We need the blank for the plate that states a rail cart's rated load and data. It goes on the flat, painted side skirt of the cart, which is 175 mm high. The skirt has four M4 tapped holes at the corners of a rectangle 204 mm long and 129 mm high, centred on its height. Pan-head screws of 8 mm head diameter hold the plate.

The cart works indoors among scale and grinding dust and gets wiped or brushed down. The plate has to stay legible for the cart's whole life, and no corner may catch a sleeve. It carries no load. One per cart, 60 a year.

A painted plate would lose its face to brushing and grit, and bare mild steel would rust. Stainless 304 needs no coating, so I use it as cut.

The screws set the size. I add 8 mm beyond each hole centre, which leaves 4 mm of plate outside an 8 mm head. That makes the blank 220 x 145 mm, and it sits on the 175 mm skirt with 15 mm to spare above and below. The corners are rounded to 4 mm so that they do not catch.

The skirt backs it all over, so 1 mm is stiff enough. The holes are 4.5 mm, which gives M4 screws half a millimetre of play. Outline and holes come from one laser cut, with no tool to pay for at 60 pieces.

CAD program (build123d, mm):

```python
"""Rating plate."""

from build123d import *

RATING_L = 220
RATING_H = 145
RATING_T = 1
RATING_HOLES = [(u * (RATING_L / 2 - 8), v * (RATING_H / 2 - 8)) for u in (-1, 1) for v in (-1, 1)]
CLEAR = {3: 3.4, 4: 4.5, 5: 5.5, 6: 6.6, 8: 9, 10: 11, 12: 13.5, 16: 17.5, 20: 22}


def holes(points, d, plane=Plane.XY, depth=None):
    with Locations(*[plane.location * Pos(*p) for p in points]):
        Hole(d / 2, depth)


with BuildPart() as plate:
    with BuildSketch():
        RectangleRounded(RATING_L, RATING_H, 4)
    extrude(amount=RATING_T)
    holes(RATING_HOLES, CLEAR[4])

result = plate.part
```
